Spatter and fingers must be kept out of the ring gear under a positioner's table. A rolled band already surrounds the gear; design the flat cover that closes it towards the table.

Heights are from the head's deck, radii from the turning axis.
- Band: 439 outside radius, 3 thick, top edge at 91. The cover is welded to it.
- Gear: tips at radius 426, upper face at 82, turning.
- A spacer of radius 400 turns in the middle and passes up through the cover.
- A disc of radius 420 turns above, its underside at 101.
- On one side a separate pinion hood, 176 wide, must slide out radially.

One per machine, thirty a year; painted.

Only 10 mm lies between the band's edge and the turning disc, so the cover has to be thin and flat. In 3 mm S235 sheet it ends at 94. That leaves 7 under the disc and 9 over the gear.

It is a ring. Outside it matches the band at radius 439, for a weld along the edge. Inside it comes in to 404, 4 clear of the spacer, so the teeth are covered from tip to root and only a narrow slit stays open.

A parallel notch, 178 wide, cuts through the ring where the hood sits. It leaves 1 on each side, and straight parallel edges let the hood slide out without lifting.

There is no load beyond spatter and a knock. Laser cutting gives the outline in one pass, without tooling.

The part in OpenSCAD (millimetres):

```openscad
// Guard cover. z = 0 is its underside, 91 above the head's deck; Z is the turning axis, and the hood slides out along +Y.

$fn = 360;

MODULE = 6;
RING_TEETH = 140;
PINION_TEETH = 20;
PINION_AT = MODULE * (RING_TEETH + PINION_TEETH) / 2;
GUARD_R = 436;
GUARD_T = 3;
HOOD_R = 85;
GUARD_HOLE = 404;
HOOD_GAP = 1;

module cover() {
    hood_half = HOOD_R + GUARD_T + HOOD_GAP;

    linear_extrude(GUARD_T)
        difference() {
            circle(GUARD_R + GUARD_T);
            circle(GUARD_HOLE);
            translate([-hood_half, 0])
                square([2 * hood_half, PINION_AT]);
        }
}

cover();
```
